This joint piece connects one handle of a bolt cutter to its jaw and to the opposite handle. From the centre bolt, x runs toward the grips and y toward this handle. The centre bolt's journal is 11.95 mm, and the opposite lever embraces it with a slot 13.3 mm wide. At x -10, y 34 a stepped pin (13.95, 12.45 and 10.95 mm, the middle step 0.5 mm eccentric to adjust the jaws) drives a jaw tail 13 mm thick with an 11.5 mm eye radius; its 17 mm hexagon head must lock in twelve positions. A tube of 20.6 mm bore starts at x 66, y 35, leaning out 6 degrees. At x 34.5 the lever stops against its opposite on the centre plane, through a button with a 10.5 mm head and 6.3 mm stem. The hand gives 870 N at x 630, the jaw tail 19 kN. Thickness is limited to 30 mm; 20,000 are needed a year.

At the tube's mouth the hand makes 870 N x 564 mm = 490 Nm. A 20.4 mm shank, 80 mm long with two flats, sees about 600 MPa, so the lever is drop forged in 42CrMo4 and tempered after machining. The flats and two grooves let the tube be swaged on and held.

The lever is 26 mm thick at the jaw. A 13.3 mm slot leaves two cheeks of 6.35 mm, so the pin is in double shear. A disc cutter of 40 mm radius makes the slot and runs out on the inner side. At the centre bolt the lever narrows to a single 13 mm tongue, which fits the opposite slot with 0.3 mm to spare; its faces are cut from the same zero as the slot.

Two overlaid hexagons, 2.5 mm deep, form the twelve-notch seat. Between boss and shank runs an 8 mm web with a deeper ribbed beam. The round stop lug is drilled in two steps for the button.

CAD program (FreeCAD, mm):

```python
"""Tongue lever."""

import FreeCAD as App
import Part
from FreeCAD import Vector
from math import asin, atan2, copysign, cos, degrees, hypot, pi, radians, sin, sqrt, tan

X, Y, Z = Vector(1, 0, 0), Vector(0, 1, 0), Vector(0, 0, 1)
ORIGIN = Vector(0, 0, 0)

TAIL = Vector(-10, 34, 0)                       # tail bolt, from the centre bolt
LEAD_IN = 0.5
DRAFT, CORNER, ROOT, STOCK = 5, 1.5, 2.5, 1
JAW_T = 13
LEVER_T, WEB_T, BEAM_R, SLOT_W = 26, 8, 7, JAW_T + 0.3
BOSS_R = 13.5
TONGUE_R = 12
BEAM = [(2, 22.5, 0), (68, 22, 0), (65.3, 48, 0), (2, 45, 0)]
WEB = [(-10, 3, 0), (11, 2.5, 0), (20, 8, 5), (33, 3, 0), (38, 3, 0), (45, 20, 14), (63, 24, 0), (62, 40, 0), (-15, 40, 0)]
TONGUE_BOSS = [(TAIL.x, TAIL.y, BOSS_R), (8, 25, 4.5), (-0.5, 34, 13)]
TONGUE_POCKET = [(0, 0, 0), (60, 0, 0), (60, 21, 0), (58.5, 38, 5), (28, 37.5, 45), (0, 16, 0)]
SLOT_REACH = 13                                 # of the slots, behind the bolts
SLOT_CUTTER_R, SLOT_WAY = 40, 150               # the tongue lever's slot runs out on its outer side
LUG_X, LUG_D, LUG_L = 34.5, 14.5, 18
STOP_ANGLE = 1.5                                # each handle squeezes its pad so far before the lugs meet
SOCKETS = [(11.5, 3.5), (6, 12)]                # diameter and depth, drilled in the lug for the pad's head and stem
POINT = 0.6                                     # slope of a 118 degree drill point
SEAT_AF, SEAT_DEPTH, SEAT_R = 17.3, 2.5, 1.5    # twelve notches lock the eccentric's head
SHANK_D, SHANK_L, SHANK_ROOT = 20.4, 80, 2      # turned, with two forged flats, inside the tube
SHANK_R = 5                                     # its corners as forged
CENTRE_BORE = 12
TAIL_BORES = (14, 12.5, 11)
TUBE_WALL = 2.2
SEAM, SPLAY = (66, 35), 6                       # where it meets its lever, and its lean
SWAGE_H = 21.5
DENT_X, DENT_L, DENT_R, DENT_DEPTH = 28, 24, 4.5, 1.5
TONGUE_SLOT = TAIL + Vector(cos(radians(SLOT_WAY)), sin(radians(SLOT_WAY)), 0) * (SLOT_CUTTER_R - SLOT_REACH)


def on_tube(part):
    return part.rotated(ORIGIN, Z, SPLAY).translated(Vector(*SEAM, 0))


def merged(part):
    """The part with its split faces and split edges joined."""
    union = Part.ShapeUpgrade.UnifySameDomain(part, True, True, True)
    union.build()
    return union.shape()


def outline(corners, inset=0):
    """The edges round corners (x, y, radius), anticlockwise, drawn in by inset."""
    points = [Vector(x, y, 0) for x, y, _ in corners]
    sides = [(b - a).normalize() for a, b in zip(points, points[1:] + points[:1])]
    inward = [Vector(-s.y, s.x, 0) for s in sides]
    bends = []
    for i, (x, y, r) in enumerate(corners):
        u, v = inward[i - 1], inward[i]
        mitre = (u + v) * (1 / (1 + u.dot(v)))
        if r:
            r = copysign(r, u.cross(v).z) - inset
        centre = points[i] + mitre * (inset + r)
        bends.append((r, centre - u * r, centre - (u + v).normalize() * r, centre - v * r))
    edges = []
    for (r, start, middle, end), following in zip(bends, bends[1:] + bends[:1]):
        if r:
            edges.append(Part.Arc(start, middle, end).toShape())
        edges.append(Part.LineSegment(end, following[1]).toShape())
    return edges


def belt(circles, inset=0):
    """The outline round circles, anticlockwise; a negative radius is a hollow."""
    circles = [(x, y, r - inset) for x, y, r in circles]
    ways = []
    for (ax, ay, ra), (bx, by, rb) in zip(circles, circles[1:] + circles[:1]):
        ways.append(atan2(by - ay, bx - ax) + asin((ra - rb) / hypot(bx - ax, by - ay)) - pi / 2)

    def at(circle, way):
        x, y, r = circle
        return Vector(x + r * cos(way), y + r * sin(way), 0)

    edges = []
    for i, out in enumerate(ways):
        here, there = circles[i], circles[(i + 1) % len(circles)]
        onward = ways[(i + 1) % len(ways)]
        turn = (onward - out) % copysign(2 * pi, there[2])
        edges.append(Part.LineSegment(at(here, out), at(there, out)).toShape())
        edges.append(Part.Arc(at(there, out), at(there, out + turn / 2), at(there, onward)).toShape())
    return edges


def face(edges):
    return Part.Face(Part.Wire(edges))


def drafted(plan, corners, height, draft=DRAFT, below=0):
    """A solid on an outline or belt, its walls leaning in by the draft and running on below the plan."""
    slope = tan(radians(draft))
    foot = [e.translated(Vector(0, 0, -below)) for e in plan(corners, -below * slope)]
    top = [e.translated(Vector(0, 0, height)) for e in plan(corners, height * slope)]
    faces = [face(foot), face(top)]
    for low, high in zip(foot, top):
        a, b = low.valueAt(low.FirstParameter), low.valueAt(low.LastParameter)
        c, d = high.valueAt(high.LastParameter), high.valueAt(high.FirstParameter)
        if isinstance(low.Curve, Part.Circle):
            sweep = degrees(low.LastParameter - low.FirstParameter)
            faces.append(Part.makeLine(a, d).revolve(low.Curve.Center, low.Curve.Axis, sweep))
        else:
            faces.append(Part.Face(Part.makePolygon([a, b, c, d, a])))
    shell = Part.Shell(faces)
    if shell.Volume < 0:                        # its faces look inwards
        shell.reverse()
    return Part.Solid(shell)


def raised(plan, corners, height, corner=CORNER, draft=DRAFT, below=0):
    """What one die forms over a plan: drafted walls and a rounded top edge."""
    body = drafted(plan, corners, height, draft, below)
    return body.makeFillet(corner, level(body, height))


def sunk(plan, corners, top, floor, corner, draft):
    """A drafted recess with a rounded floor, under a plan at the height top and open above it."""
    recess = raised(plan, corners, top - floor, corner, draft, below=1)
    return recess.mirror(ORIGIN, Z).translated(Vector(0, 0, top))


def middle_of(edge):
    return edge.valueAt((edge.FirstParameter + edge.LastParameter) / 2)


def edges_on(tool, edges):
    return [e for e in edges if tool.distToShape(Part.Vertex(middle_of(e)))[0] < 0.001]


def level(part, height):
    return [e for e in part.Edges if abs(middle_of(e).z - height) < 0.01]


def lever_forging():
    """A lever on the side +y: boss, ribbed web, stop lug and shank."""
    boss = raised(belt, TONGUE_BOSS, LEVER_T / 2)
    pocket = sunk(outline, TONGUE_POCKET, SWAGE_H / 2, WEB_T / 2, ROOT, 20)
    eye_h = JAW_T / 2 + STOCK
    eye = Part.makeCone(TONGUE_R, TONGUE_R - eye_h * tan(radians(DRAFT)), eye_h)
    eye = eye.makeFillet(1, level(eye, eye_h))

    beam = drafted(outline, BEAM, SWAGE_H / 2)
    across = sorted(level(beam, SWAGE_H / 2), key=lambda e: e.CenterOfMass.y)
    beam = merged(beam.makeFillet(BEAM_R, [across[0], across[-1]]).cut(pocket))
    beam = beam.makeFillet(1, edges_on(pocket, level(beam, SWAGE_H / 2)))

    lug = face(outline(
        [(0, -1.5 * STOCK, 0), (LUG_D / 2, -STOCK / 2, 0), (LUG_D / 2, LUG_L - 1, 4), (0, LUG_L, 0)]
    )).revolve(ORIGIN, Y, 360)

    # the punch that dents the tube into its shank
    r, end = DENT_R + TUBE_WALL, DENT_L / 2
    punch = face([
        Part.Arc(
            Vector(end + r, 0, 0), Vector(end + r * sqrt(0.5), r * sqrt(0.5), 0), Vector(end, r, 0)
        ).toShape(),
        Part.makeLine(Vector(end, r, 0), Vector(-end, r, 0)),
        Part.Arc(
            Vector(-end, r, 0), Vector(-end - r * sqrt(0.5), r * sqrt(0.5), 0), Vector(-end - r, 0, 0)
        ).toShape(),
        Part.makeLine(Vector(-end - r, 0, 0), Vector(end + r, 0, 0)),
    ]).revolve(ORIGIN, X, 360)
    punch = punch.translated(Vector(DENT_X, 0, SWAGE_H / 2 + DENT_R - DENT_DEPTH))

    y, z = SHANK_D / 2 + STOCK, SWAGE_H / 2 - TUBE_WALL
    shank = drafted(
        outline, [(-ROOT, -y, 0), (SHANK_L, -y, SHANK_R + 1), (SHANK_L, y, SHANK_R + 1), (-ROOT, y, 0)], z
    )
    along = sorted(level(shank, z), key=lambda e: e.CenterOfMass.x)
    shank = on_tube(merged(shank.makeFillet(SHANK_R, along[1:]).cut(punch)))

    body = merged(boss.fuse(raised(outline, WEB, WEB_T / 2)))
    body = body.makeFillet(ROOT, edges_on(boss, level(body, WEB_T / 2)))
    body = merged(merged(body.fuse(beam)).fuse(eye))
    joined = merged(body.fuse(shank))
    seam = [e for e in edges_on(body, edges_on(shank, joined.Edges)) if e.CenterOfMass.z > 0.1]
    half = joined.makeFillet(CORNER, seam)
    whole = merged(half.fuse(half.mirror(ORIGIN, Z)))
    return merged(whole.fuse(lug.translated(Vector(LUG_X, 0, 0))))


def lever_cuts():
    """What both levers have machined: notched seat, centre bore, stepped tail bore, stop face, pad socket and shank."""
    seat_floor = Vector(TAIL.x, TAIL.y, LEVER_T / 2 - SEAT_DEPTH)
    seat_corner = SEAT_AF / cos(radians(30)) / 2
    seat = face(outline([
        (seat_corner * cos(radians(a)), seat_corner * sin(radians(a)), SEAT_R) for a in range(0, 360, 60)
    ])).extrude(Vector(0, 0, 2 * SEAT_DEPTH))
    seat = merged(seat.fuse(seat.rotated(ORIGIN, Z, 30))).translated(seat_floor)

    centre_bore = Part.makeCylinder(CENTRE_BORE / 2, 2 * LEVER_T, Vector(0, 0, -LEVER_T))
    tail_bore = Part.Face(Part.makePolygon([
        Vector(0, 0, 0),
        Vector(TAIL_BORES[0] / 2 + LEAD_IN, 0, 0),
        Vector(TAIL_BORES[0] / 2, 0, -LEAD_IN),
        Vector(TAIL_BORES[0] / 2, 0, -LEVER_T / 2),
        Vector(TAIL_BORES[2] / 2, 0, -LEVER_T / 2),
        Vector(TAIL_BORES[2] / 2, 0, -LEVER_T),
        Vector(0, 0, -LEVER_T),
        Vector(0, 0, 0),
    ])).revolve(ORIGIN, Z, 360).translated(seat_floor)

    stop = Part.makeCylinder(LUG_D / 2 + STOCK, 3 * STOCK, ORIGIN, -Y)
    for diameter, depth in SOCKETS:
        socket = Part.Face(Part.makePolygon([
            Vector(0, 0, 0),
            Vector(diameter / 2, 0, 0),
            Vector(diameter / 2, depth, 0),
            Vector(0, depth + POINT * diameter / 2, 0),
            Vector(0, 0, 0),
        ])).revolve(ORIGIN, Y, 360)
        stop = stop.fuse(socket)
    stop = stop.translated(Vector(LUG_X, 0, 0)).rotated(ORIGIN, Z, STOP_ANGLE)

    turning = on_tube(
        face(outline(
            [(0, SHANK_D / 2, SHANK_ROOT), (2 * SHANK_L, SHANK_D / 2, 0), (2 * SHANK_L, SHANK_D, 0), (0, SHANK_D, 0)]
        )).revolve(ORIGIN, X, 360)
    )
    return seat.fuse(tail_bore).fuse(centre_bore).fuse(stop).fuse(turning)


slot = Part.makeCylinder(SLOT_CUTTER_R, SLOT_W, TONGUE_SLOT - Vector(0, 0, SLOT_W / 2))
tongue_face = Part.makeCylinder(SLOT_REACH, 2 * STOCK, Vector(0, 0, JAW_T / 2))
tongue_faces = tongue_face.fuse(tongue_face.mirror(ORIGIN, Z))     # faces of the tongue

result = merged(lever_forging().cut(slot).cut(tongue_faces).cut(lever_cuts()))
Part.show(result)
```
